Eight small lamps in the end of a robot arm show its state. This part covers them and spreads their light, so that people on any side can see it. Datum: the arm's end axis and the middle of the gap described here.

- It sits round a neck of Ø71.97, between two flat shoulders 5.5 apart. One shoulder is Ø78, the other Ø82 at its edge.
- The lamps shine outward through eight Ø5 holes in the neck, 45° apart, in the middle of the gap.
- It goes on along the axis before the second shoulder closes the gap.
- Dust and water from a damp cloth must not reach the lamps.
- It carries no load but knocks.

200 a year are wanted, which does not pay for a mould.

A plain ring needs no tool of its own, so it is turned from cast acrylic tube. Acrylic passes the light, and the turned surface scatters it a little.

The bore is Ø72.2, about 0.1 mm clear of the neck a side. Clear silicone fills that gap and holds the ring. This film alone would not surely seal the eight lamp holes: they are Ø5, but the bore is only 4.4 mm long between its chamfers, so each hole runs about 0.3 mm under the chamfer at either end. Even without chamfers the bore would reach only 0.2 mm past the holes at either end. So each hole is filled with clear silicone before the ring goes on, flush with the neck and at least 2 mm deep. The length is 5.4 mm in a gap of 5.5, so the shoulders never squeeze the acrylic when they are screwed together.

The outside is Ø79. That is 0.5 mm proud of the smaller shoulder, so the light also shows along the arm, and 1.5 mm inside the edge of the larger one, which takes knocks from that side. The wall is then 3.4 mm. All edges have a 0.5 mm chamfer, which helps the ring onto the neck and leaves no sharp corner to chip.

The part in FreeCAD (millimetres):

```python
"""Light ring. z runs along the arm's end axis; the middle of the gap is at z = -11.75, and the Ø82 shoulder is above it."""

import FreeCAD as App
import Part
from FreeCAD import Vector

LEAD_IN = 0.5
TOOL = dict(base=-9, ring=-14.5, neck=72, ring_d=79)

# The neck's lamp holes are filled with clear silicone before the ring goes on: they are wider than its straight bore is long
inner = (TOOL["neck"] + 0.2) / 2
outer = TOOL["ring_d"] / 2
z0 = TOOL["ring"] + 0.05
z1 = TOOL["base"] - 0.05

profile = Part.makePolygon([
    Vector(inner + LEAD_IN, 0, z0),
    Vector(outer - LEAD_IN, 0, z0),
    Vector(outer, 0, z0 + LEAD_IN),
    Vector(outer, 0, z1 - LEAD_IN),
    Vector(outer - LEAD_IN, 0, z1),
    Vector(inner + LEAD_IN, 0, z1),
    Vector(inner, 0, z1 - LEAD_IN),
    Vector(inner, 0, z0 + LEAD_IN),
    Vector(inner + LEAD_IN, 0, z0),
])

result = Part.Face(profile).revolve(Vector(0, 0, 0), Vector(0, 0, 1), 360)
Part.show(result)
```
